This piece carries an encoder's shaft, fixes the encoder to a panel and covers its mechanism.

Heights are from the board face; x and y are from the shaft axis.

- Panel bears at 6.4 mm; M7 x 0.75 nut; top at 13.4 mm.
- Guide a 3.95 mm journal. A 5.05 mm washer on it pulls against a flat face at 5.1 mm with up to 100 N.
- 50 N sideways at 26.4 mm.
- Base, 11 x 12 mm, meets it at 3.2 mm; six-sided holes, 1.3 mm across flats and 1.5 mm deep, at (4, 4.5) and (−4, −4.5) locate it.
- A 0.35 mm steel plate lies on top from 6.05 mm, with an 8.4 mm round window crossed by a 9.8 x 2.8 mm slot along x. It folds down over both sides, with inner faces at x = ±5.5 mm and a 0.2 mm inside radius.
- Clear a 9.4 mm rotor, up to 4.5 mm high.
- Locate, without clamping, a 0.1 mm spring under the 5.1 mm face: 9.4 mm across, ears 2 mm wide to y = ±5.2, 0.85 mm holes at y = ±4.5.
- 3,000,000 a year; dies without slides.

Bearing, thread and housing are one zinc die casting, since all three must line up and the shape opens along the shaft. Only thread and bore are machined.

The side load bends the thread's inner end most: 50 N × 18.85 mm on a 6.1 mm root with a 4.0 mm bore gives about 53 MPa. The bore runs the full 8.3 mm from ceiling to top, to limit the shaft's tilt. The thread stops 1.15 mm above the panel face to let the tool run out.

A 9.8 mm recess clears the rotor and leaves 0.6 mm walls. Two bays in it take the spring's ears.

Two tapered dowels, 1.3 mm across, seat in the base. On top, a round collar with a key fills the plate's window and stops rotation.

Two 0.8 mm pegs pass through the spring and are staked to 1.5 mm heads. The heads begin 0.3 mm below the ceiling, so the 0.1 mm strip is located but free to flex.

The model, in OpenSCAD:

```openscad
// Bushing.

$fn = 96;

eps = 0.01;

body_x = 11.0;
body_y = 12.0;
body_h = 6.4;
corner_r = 0.6;
joint_z = 3.2;  // housing on base
draft = 1;
slope = tan(draft);
dowel_d = 1.3;
dowel_h = 1.3;
lead_in = 0.2;
dowels = [[4.0, 4.5], [-4.0, -4.5]];  // they seat on the flats of six-sided holes, and set the detent to the code without play
frame_t = 0.35;
frame_r = 0.2;
seat_z = body_h - frame_t;
thread_d = 7.0;
bush_l = 7.0;
bush_chamfer = 0.5;
collar_d = 8.2;
key_w = 2.6;
key_x = 4.8;  // the key ends 0.1 mm short of each end of the plate's slot
bore_d = 4.0;
mouth_d = 4.5;
recess_d = 9.8;
ceiling_z = 5.1;
lobe_w = 2.4;  // room for the detent spring's ears
lobe_y = 5.4;
peg_d = 0.8;
peg_head_d = 1.5;
peg_head_h = 0.15;
leaf_grip = 0.3;  // the heads stay clear of the detent spring, which keeps its free slope beside the fold
leaf_peg_r = 4.5;

// one corner of the body, with its draft and the rounded top edge
module body_corner() {
    h = seat_z - joint_z;
    arc_z = h - frame_r;
    arc_x = corner_r - (arc_z + frame_r * sin(draft)) * slope - frame_r * cos(draft);
    steps = 24;
    rotate_extrude()
        polygon(concat(
            [[0, 0], [corner_r, 0]],
            [for (i = [0 : steps])
                let (a = draft + (90 - draft) * i / steps)
                [arc_x + frame_r * cos(a), arc_z + frame_r * sin(a)]],
            [[0, h]]
        ));
}

module body() {
    translate([0, 0, joint_z])
        hull()
            for (x = [-1, 1], y = [-1, 1])
                translate([x * (body_x / 2 - corner_r), y * (body_y / 2 - corner_r), 0])
                    body_corner();
}

module collar() {
    translate([0, 0, seat_z - eps])
        linear_extrude(frame_t + eps) {
            offset(r = frame_r)
                offset(delta = -frame_r)
                    square([2 * key_x, key_w], center = true);
            circle(d = collar_d);
        }
}

module thread() {
    translate([0, 0, body_h])
        rotate_extrude()
            polygon([
                [0, -eps],
                [thread_d / 2, -eps],
                [thread_d / 2, bush_l - bush_chamfer],
                [thread_d / 2 - bush_chamfer, bush_l],
                [0, bush_l]
            ]);
}

// round pocket that narrows towards the ceiling
module pocket(d) {
    recess_h = ceiling_z - joint_z;
    recess_slope = tan(2 * draft);
    translate([0, 0, joint_z - eps])
        cylinder(
            h = recess_h + eps,
            r1 = d / 2 + eps * recess_slope,
            r2 = d / 2 - recess_h * recess_slope
        );
}

module recess() {
    pocket(recess_d);
    hull()
        for (y = [-1, 1])
            translate([0, y * (lobe_y - lobe_w / 2), 0])
                pocket(lobe_w);
}

module bore() {
    top_z = body_h + bush_l;
    translate([0, 0, ceiling_z - eps])
        cylinder(h = top_z - ceiling_z + 2 * eps, d = bore_d);
    translate([0, 0, top_z - mouth_d / 2])
        cylinder(h = mouth_d / 2 + eps, r1 = 0, r2 = mouth_d / 2 + eps);
}

// one dowel, turned about its own axis, with its draft and lead-in
module dowel() {
    translate([0, 0, joint_z])
        rotate_extrude()
            polygon([
                [0, eps],
                [dowel_d / 2, eps],
                [dowel_d / 2, 0],
                [dowel_d / 2 - (dowel_h - lead_in) * slope, lead_in - dowel_h],
                [dowel_d / 2 - dowel_h * slope - lead_in, -dowel_h],
                [0, -dowel_h]
            ]);
}

// staked pegs, rooted in the ceiling
module pegs() {
    for (y = [-leaf_peg_r, leaf_peg_r])
        translate([0, y, ceiling_z - leaf_grip]) {
            translate([0, 0, -eps])
                cylinder(h = 2 * leaf_grip + eps, d = peg_d);
            translate([0, 0, -peg_head_h])
                cylinder(h = peg_head_h, d = peg_head_d);
        }
}

union() {
    difference() {
        union() {
            body();
            collar();
            thread();
        }
        recess();
        bore();
    }
    for (p = dowels)
        translate(p)
            dowel();
    pegs();
}
```
